Under a vacuum pump's cabinet, one floor carries a 110 kg pump block and everything else; 1,500 are needed a year. From its centre, x rearward, it takes castors (four M6 bolts on a 48 mm square) at (±287,±155), M12 feet at (±193,±141), M8 pump mounts at x 18.5 and 289.5, y −35 and 113, free M10 catch bolts at y 3 on the same x, M5 screws at (315,−116), (315,−98), (−226,25), (−226,95), (−226,165), (−316,−13), (−80,−163), (140,−163), (−164,−98) and (−41,−122), M4 at (334,82), and M4 from the sides at (−47,−196), (334,−196), (47,196), (−334,196) and (349,−89). Skirts 392 apart and, at the rear, the port plate lie against its edges; end panels 698 apart lie on four corner lugs of 45 mm angle, welded on top flush with its corners; a swaying 25.4 mm pipe sinks through along y 53 behind x 235, port fittings fill x 313 rearward, y −70 to 16, and a 64×16 pipe flange dips in at (60,−96.6).

Stiffness sets the thickness. The motor hangs out beyond the front pair of pump mounts, so that pair carries some 63% of the pump, about 680 N, near the middle of the 574 mm between castors. A 10 mm plate 392 wide sags about 0.4 mm there; 6 mm would sag 1.8. Ten millimetres also leaves room for M4 threads in the edge and gives every M5 and M6 screw its full thread, so these need no nuts below.

I laser-cut it from S235, then drill and tap the threads in a jig. The outline is 698 x 392, so skirts and port plate lie flat on its edges, and the end panels on the lugs, which are welded on flush before coating.

The rear bay starts at x 311 and spans y −82 to 69. A slot 32 wide runs on to x 232 and leaves the pipe 3.3 mm to sway on each side. The opening for the flange is 76 x 28, 6 mm clear all round. The catch bolts pass through 15 mm holes. Long cut edges are broken 0.3 mm for hands, and the plate is powder-coated with its threads masked.

CAD program (CadQuery, mm):

```python
"""Base plate."""

import cadquery as cq

BOTH = (-1, 1)
CLEAR = {3: 3.4, 4: 4.5, 5: 5.5, 6: 6.6, 8: 9}  # clearance holes
EDGE_BREAK, SHORT_EDGE = 0.3, 50  # cut edges that a hand meets are broken
BASE_L = 698
BASE_W = 392
BASE_T = 10
END_X = BASE_L / 2
EDGE_THREAD_L = 10
PORT_BAY = (311, (-82, 69))  # cut-outs in the base: where they begin, and across
TAIL_BAY = (232, (37, 69))
SKIRT_SCREW_X = (-47, 334)
CASTOR_X = 287
CASTOR_Y = 155
CASTOR_BOLTS = 48
FOOT_X = 193
FOOT_Y = 141
FOOT_THREAD = 12
PORT_SCREW_Y = -89
TAB_SCREW = (END_X - 15, 82)
PUMP_Y = 55
CASING_X = (36, 272)
PLATE_T = 35
LEG_Y = (-90, 58)
LEG_X = (CASING_X[0] - PLATE_T / 2, CASING_X[1] + PLATE_T / 2)
CATCH_Y = -52
CATCH_HOLE = 15
SILENCER_Y = -130
TAIL_D = 25.4
TAIL_X = 60
TAIL_ELBOW = TAIL_D
TAIL_FLANGE = (64, 38, 8)
TAIL_FLANGE_PLAY = 6
TAIL_JOINT_Y = SILENCER_Y + TAIL_ELBOW + TAIL_FLANGE[2]
BRACKET_SCREWS = ((315, -116), (315, -98))
MANIFOLD_X = -170
MANIFOLD_Y = -110
MANIFOLD_SCREWS = ((6, 12), (129, -12))
CHASSIS_SCREWS = [*[(-226, y) for y in (25, 95, 165)], (-316, -13)]
FEED_Y = -182
FEED_CLIPS = [(x, FEED_Y) for x in (-80, 140)]
TUBE_STAY_SCREW = 19


def about(middle, size):
    return middle - size / 2, middle + size / 2


def corners(x, y):
    return [(a * x, b * y) for a in BOTH for b in BOTH]


CASTOR_SCREWS = [(x + u, y + v) for x, y in corners(CASTOR_X, CASTOR_Y) for u, v in corners(CASTOR_BOLTS / 2, CASTOR_BOLTS / 2)]
FEED_STAY_SCREWS = [(x, y + TUBE_STAY_SCREW) for x, y in FEED_CLIPS]
BASE_THREADS = {4: [TAB_SCREW], 5: [*BRACKET_SCREWS, *CHASSIS_SCREWS, *FEED_STAY_SCREWS, *[(MANIFOLD_X + u, MANIFOLD_Y + v) for u, v in MANIFOLD_SCREWS]],
                6: CASTOR_SCREWS, FOOT_THREAD: corners(FOOT_X, FOOT_Y)}
BASE_EDGE_THREADS = [*[((-s * x, s * BASE_W / 2, BASE_T / 2), (0, -s, 0)) for s in BOTH for x in SKIRT_SCREW_X],
                     ((END_X, PORT_SCREW_Y, BASE_T / 2), (-1, 0, 0))]
MOUNTS = [(x, PUMP_Y + y) for x in LEG_X for y in LEG_Y]
CATCHES = [(x, PUMP_Y + CATCH_Y) for x in LEG_X]


def block(xs, ys, r):
    """A pad or pocket through the plate's thickness, its upright corners rounded."""
    return (
        cq.Workplane("XY")
        .center(sum(xs) / 2, sum(ys) / 2)
        .rect(xs[1] - xs[0], ys[1] - ys[0])
        .extrude(BASE_T)
        .edges("|Z")
        .fillet(r)
    )


def drill(part, d, places):
    return part.faces(">Z").workplane(origin=(0, 0, 0)).pushPoints(places).hole(d)


plate = block(about(0, BASE_L), about(0, BASE_W), 1)
for begin, across in (PORT_BAY, TAIL_BAY):
    plate = plate.cut(block((begin, END_X + 10), across, 5))
plate = plate.cut(
    block(
        about(TAIL_X, TAIL_FLANGE[0] + 2 * TAIL_FLANGE_PLAY),
        about(TAIL_JOINT_Y, 2 * (TAIL_FLANGE[2] + TAIL_FLANGE_PLAY)),
        5,
    )
)

plate = drill(plate, CLEAR[8], MOUNTS)
plate = drill(plate, CATCH_HOLE, CATCHES)
for d, places in BASE_THREADS.items():
    plate = drill(plate, d, places)
for at, way in BASE_EDGE_THREADS:
    plate = plate.cut(cq.Workplane(cq.Plane(at, normal=way)).circle(4 / 2).extrude(EDGE_THREAD_L))

# Long edges on both sides, and every edge on the underside
plate = plate.edges().filter(lambda e: e.Length() > SHORT_EDGE or e.Center().z < 0.01).chamfer(EDGE_BREAK)

result = plate
```
